A service flap in the front of our robot is locked by a sideways bolt. I need the piece on the flap that the bolt enters. Coordinates: x from the robot's middle, y with the front negative, z from the floor.

The flap is ABS, with its inner face at y = -212. It turns about a line along x at y = -207, z = 378; the lower edge swings outward by 90°. The sill of the opening is at z = 311.8, and your part must pass above it.

The bolt's pin is 5 diameter, along x at y = -158, z = 362. Shut, its tip is at x = 152; drawn, at x = 162. The bolt's nut has its face at x = 162. Beside the bolt, a stiffener behind the flap has its top edge at z = 343.

Allow for fingers prying with 50 N at the flap's lower edge, 65 mm below the hinge line. One per robot, ten a year.

Prying gives 50 × 65 = 3.25 N m about the hinge. The pin lies 51.5 mm from that line, so it takes about 63 N.

The hasp is a flat arm, milled from 10 mm ABS sheet, with its edge cemented to the flap. It fills x = 151 to 161, so the shut pin enters by 9 mm, and the drawn pin clears it by 1 mm.

At the flap it is 29 mm high. The 3.25 N m there makes about 2 MPa, in the plastic and across the bond alike. It tapers to a 7 mm radius round the pin, because that end sweeps the widest circle: its lowest point is z = 319.5, nearly 8 mm above the sill.

The hole is 6 mm, which allows 0.5 mm all round for hinge play. It is milled in the same clamping as the outline. A laser won't do for either: it melts and chars ABS this thick, which spoils the edge for the cement, and the fumes contain hydrogen cyanide.

CAD program (CadQuery, mm):

```python
"""Flap hasp. Bonded to the flap, it reaches in to the bolt. Drawn flat: x and y here are the robot's y and z, and z = 0 here is the robot's x = 151."""

import cadquery as cq

FRONT_Y = -215
WALL, GAP = 3, 0.5
BOLT_AT = (-158, 362)
BOLT_PIN_D = 5
HASP_T = 10
HASP_R = 7
HASP_Z = (343, 372)

wall = FRONT_Y + WALL
hasp = (
    cq.Workplane("XY")
    .moveTo(wall, HASP_Z[0])
    .lineTo(BOLT_AT[0], BOLT_AT[1] - HASP_R)
    .threePointArc((BOLT_AT[0] + HASP_R, BOLT_AT[1]), (BOLT_AT[0], BOLT_AT[1] + HASP_R))
    .lineTo(wall, HASP_Z[1])
    .close()
    .moveTo(*BOLT_AT)
    .circle(BOLT_PIN_D / 2 + GAP)
    .extrude(HASP_T)
)

result = hasp
```
